A manual tile cutter snaps tile over a raised ridge on a steel bed. This part cushions the tile on one side of the ridge and gives way as the tile breaks.

Datum: the point on the bed where the ridge's middle line crosses the centre of a round opening, with x along the ridge toward the fence.

- The ridge is 4.5 mm high and its flanks end 7.2 mm from the middle line. The bed is flat out to 95 mm.
- The opening is 84 mm in diameter and must stay clear, because cut discs fall through it.
- Tile lies from x = −102 to x = 498 mm.
- A support stands at x = −146 mm. From x = 498 mm a fence overhangs the bed, 5 mm above it. When the fence is turned, its body sweeps over the bed at 3.5 mm.
- A breaking foot presses the tile with about 530 N on each side, 40 to 48 mm from the ridge.
- It must recover after every snap, in grit and damp.
- 40,000 a year.

The tile should rest on the crest and have room to tip, so the pad must be lower than 4.5 mm. I take 3 mm cellular rubber sheet, which leaves 1.5 mm before it takes load and then squeezes and springs back. It also passes under the fence, with 2 mm to spare at square and 0.5 mm when the fence is turned.

The pad starts 8 mm from the middle line, just off the ridge's flank, and ends at 90 mm, on the flat of the bed. That puts rubber well beyond the foot's line of pressure. It is 641 mm long, so a full tile is backed from end to end. A notch of 42.5 mm radius keeps its edge 0.5 mm back from the opening.

A flat outline in stock thickness can be cut with a steel-rule die. The notch is off centre, but the sheet has no right or wrong face, so turning it over makes the pad for the other side. It is glued down.

CAD program (OpenSCAD, mm):

```openscad
// Pad. The origin is on the ridge's middle line, 240.5 mm from the opening's centre toward the fence; z = 0 is half the pad's thickness, 1.5 mm above the bed.

$fn = 96;

OPENING_D = 84;
PAD_X = [-379, 262];
PAD_Y = [8, 90];
PAD_T = 3;
PAD_NOTCH_R = OPENING_D / 2 + 0.5;
CUTTER_X = -240.5;

module notch() {
    translate([CUTTER_X, 0])
        circle(r = PAD_NOTCH_R, $fn = 288);
}

module pad() {
    linear_extrude(height = PAD_T, center = true)
        difference() {
            offset(r = 1)
                offset(delta = -1)
                    translate([PAD_X[0], PAD_Y[0]])
                        square([PAD_X[1] - PAD_X[0], PAD_Y[1] - PAD_Y[0]]);
            notch();
        }
}

pad();
```
